Each stator tooth of a 200 V motor is wound on its own. This part covers one end of the tooth and guides the wire round it. Heights are from the end of the steel stack, radii from the motor's axis.

- Tooth: 11 mm wide from radius 43.2 to 52.5, where the yoke begins. Inside 43.2 it flares at 60° to the radius.
- Two 2 mm holes in the yoke, radius 54.5, 2.4 mm either side of the middle.
- Slot films, 0.25 mm thick, lie on the tooth's flanks and stand 2.3 mm out of the stack.
- Coil: 48 turns of 1.0 mm wire between radius 43.7 and 52.2, built up to 7.5 mm thick at its outer end.
- A ring lies on the outer edge at height 11.3, with lugs 3.9 mm wide and 2 mm long.
- Neighbouring teeth are 30° away; the rotor passes at radius 40.5.
- Up to 120 °C, flame retardant.
- 480,000 a year.

Winding pulls hard on thin walls, and the part stays hot for life, so I mould it in flame-retardant PBT with 30 % glass.

The lowest 2.4 mm is a foot with the tooth's own outline. The films stand 2.3 mm up beside it, so they overlap the plastic and leave no bare steel at the corner. Above it lies a saddle, its top at 3.4 mm, with 1 mm rounded edges that the wire can bend over.

Two cheeks, 1.5 mm thick, hold the coil. The coil tops out at 3.4 + 7.5 = 10.9 mm, just under their 11.3 mm. The inner cheek is 18 mm wide and the outer 24, since the slot widens outward; both stay clear of the next tooth.

Two 1.9 mm pegs locate the part on the yoke. A notch 4 mm wide and 2.5 mm deep in the outer cheek takes the ring's lug.

The model, in CadQuery:

```python
"""Tooth insulator. Sits on the end of a segment at z = 0: a foot like the tooth, and on it a saddle for the coil between two cheeks."""

import math
import cadquery as cq

STATOR_BORE = 82
TOOTH_W = 11
SLOT_BACK = 52.5
SHOE_ROOT = 43.2
SHOE_ANGLE = 12.5
SHOE_TIP = 1.1
PEG_AT = (54.5, 2.4)
PEG_HOLE = 2
CAP_T = 3.4  # insulator under the coil end
CAP_FOOT = 2.4  # this much of it follows the tooth, between the liners
CAP_R = CAP_T - CAP_FOOT
CAP_WALL = 1.5
CAP_H = 11.3
CAP_WIDTHS = (18, 24)  # inner and outer cheek
CAP_NOTCH = (4, 2.5)
COIL_X = (43.7, 52.2)


def polar(radius, angle):
    return radius * math.cos(math.radians(angle)), radius * math.sin(math.radians(angle))


def lean(depth, angle):
    return depth * math.tan(math.radians(angle))


def outline(points):
    """A closed outline through (u, v, corner radius)."""
    corners = [cq.Vector(u, v, 0) for u, v, _ in points]
    flat = cq.Sketch().polygon(corners + corners[:1])
    for u, v, radius in points:
        flat = flat.vertices(cq.selectors.NearestToPointSelector((u, v, 0))).fillet(radius).reset()
    return flat


SHOE = polar(STATOR_BORE / 2 + SHOE_TIP, SHOE_ANGLE)
SHOE_SLOPE = math.degrees(math.atan2(SHOE[1] - TOOTH_W / 2, SHOE_ROOT - SHOE[0]))
PEGS = [(PEG_AT[0], side * PEG_AT[1]) for side in (-1, 1)]
CAP_X = (COIL_X[0] - CAP_WALL, COIL_X[1] + CAP_WALL)
PEG_H = 2.5

flank, cheek, plate = TOOTH_W / 2, CAP_WIDTHS[1] / 2, (PEG_AT[0] + CAP_WALL, PEG_AT[1] + 2)
foot = [
    (CAP_X[0], flank + lean(SHOE_ROOT - CAP_X[0], SHOE_SLOPE), 0.25), (SHOE_ROOT, flank, 0.5), (SLOT_BACK, flank, 0.5), (SLOT_BACK, cheek - 0.5, 0.5),
    (CAP_X[1], cheek - 0.5, 0.5), (CAP_X[1], plate[1], 0.5), (*plate, 0.8),
]
cap = (
    cq.Workplane("XY", origin=(0, 0, CAP_FOOT))
    .placeSketch(outline([(x, -y, r) for x, y, r in foot] + foot[::-1]))
    .extrude(-CAP_FOOT, taper=1)
)

# saddle, rounded along both flanks
mid = CAP_R * math.sqrt(0.5)
saddle = (
    cq.Workplane("YZ", origin=(CAP_X[0] + CAP_WALL / 2, 0, CAP_FOOT))
    .moveTo(-flank, 0)
    .threePointArc((-flank + CAP_R - mid, mid), (-flank + CAP_R, CAP_R))
    .lineTo(flank - CAP_R, CAP_R)
    .threePointArc((flank - CAP_R + mid, mid), (flank, 0))
    .close()
    .extrude(CAP_X[1] - CAP_X[0] - CAP_WALL)
)
cap = cap.union(saddle)

for x, width in zip((CAP_X[0] + CAP_WALL / 2, CAP_X[1] - CAP_WALL / 2), CAP_WIDTHS):
    wall = (
        cq.Workplane("XY", origin=(x, 0, CAP_FOOT))
        .placeSketch(cq.Sketch().rect(CAP_WALL, width).vertices().fillet(0.5).reset())
        .extrude(CAP_H - CAP_FOOT, taper=0.8)
    )
    cap = cap.union(wall)

for x, y in PEGS:
    peg = (
        cq.Workplane("XY", origin=(x, y, 0))
        .circle((PEG_HOLE - 0.1) / 2)
        .extrude(-PEG_H, taper=1)
        .faces("<Z")
        .edges()
        .fillet(0.4)
    )
    cap = cap.union(peg)

# notch for a lug of the connection ring
notch_h = CAP_NOTCH[1] + 1
notch_top = CAP_NOTCH[0] / 2
notch_floor = notch_top - lean(notch_h, 3)
notch = (
    cq.Workplane("YZ", origin=(COIL_X[1] - 1, 0, CAP_H - CAP_NOTCH[1]))
    .polyline([(-notch_floor, 0), (notch_floor, 0), (notch_top, notch_h), (-notch_top, notch_h)])
    .close()
    .extrude(CAP_WALL + 2)
)

result = cap.cut(notch)
```
